This small gear takes the torque of a toy's mainspring to its crankshaft. Positions are in mm along the shaft.
- Driving gear: steel, 48 teeth, module 0.5, 20°, profile shift -0.3, teeth thinned by 0.12 at the pitch circle, 1 mm thick, lying between 3.4 and 4.5. The shafts are 14.95 apart. The crankshaft must turn four times as fast.
- Crankshaft: Ø3, with a straight-knurled seat of Ø3.08 from 2.8 to 7.2. The gear is pushed on over the plain Ø3 end.
- A nylon wheel on the same shaft starts at 5.2. A socket 1 mm deep in its back must be driven positively by this part.
- A fixed boss ends at 2.5.
- Torque: 30 N mm.
- 100,000 a year, running greased.

Four to one against 48 teeth means 12 teeth. So few would be undercut without profile shift; the limit is (17 - 12) / 17 = 0.29, so I use +0.3, which also matches the gear's -0.3. The root is then Ø5.05, leaving 1 mm of metal round the bore. The shafts are 0.05 mm closer than the standard 15 mm, which takes 2 x 0.05 x tan 20° = 0.04 mm of the 0.12 mm by which the gear's teeth are thinned. That leaves 0.08 mm of backlash, so I keep this part's teeth at full thickness.

The mesh carries 30 / 3 = 10 N on a face only 1 mm wide, roughly 60 MPa at the tooth root. That rules out moulded acetal. Brass takes it easily and runs well against steel. It also machines cleanly: bar is turned, drilled and reamed, then hobbed.

The Ø3 bore slides over the plain shaft and grips the knurl by 0.08 mm. The part is 3.6 mm long, from 2.6 to 6.2 mm. Its last millimetre of teeth fills the wheel's socket, so the nylon wheel is driven by teeth and does not depend on its own press fit.

The model, in build123d:

```python
"""Pinion, drawn along z from its end at 2.6 mm on the shaft. Its reamed bore slides over the crankshaft's journal and grips on the knurled seat."""

import math
from build123d import *

crankshaft_d = 3
module = 0.5
pinion_teeth = 12
shift = 0.3
pinion_w = 3.6


def polar(centre, radius, angle):
    return centre[0] + radius * math.cos(math.radians(angle)), centre[1] + radius * math.sin(math.radians(angle))


def tooth_flank(teeth, moved, thinned, tip_r=None):
    """Radius and half angle of an involute tooth at its root, and at three places up its flank."""
    pitch_r, pressure = module * teeth / 2, math.radians(20)
    base_r, root_r, tip_r = pitch_r * math.cos(pressure), pitch_r + module * (moved - 1.25), tip_r or pitch_r + module * (moved + 1)
    half = (module * (math.pi / 2 + 2 * moved * math.tan(pressure)) - thinned) / (2 * pitch_r) + math.tan(pressure) - pressure
    start = max(base_r, root_r)
    rolled = [(r, math.acos(base_r / r)) for r in (start, (start + tip_r) / 2, tip_r)]
    flank = [(r, math.degrees(half - math.tan(a) + a)) for r, a in rolled]
    return (root_r, flank[0][1]), flank


def gear_outline(teeth, moved, thinned, tip_r=None):
    root, flank = tooth_flank(teeth, moved, thinned, tip_r)
    with BuildSketch() as gear:
        with BuildLine():
            for k in range(teeth):
                at = 360 * k / teeth
                for side in (1, -1):
                    ThreePointArc(*[polar((0, 0), r, at + side * a) for r, a in flank])
                    if root != flank[0]:
                        Line(*[polar((0, 0), r, at + side * a) for r, a in (root, flank[0])])
                Line(*[polar((0, 0), flank[2][0], at + side * flank[2][1]) for side in (1, -1)])
                Line(polar((0, 0), root[0], at + root[1]), polar((0, 0), root[0], at + 360 / teeth - root[1]))
        make_face()
    return gear.sketch


with BuildPart() as pinion:
    extrude(gear_outline(pinion_teeth, shift, 0), pinion_w)
    Hole(crankshaft_d / 2)

result = pinion.part
```
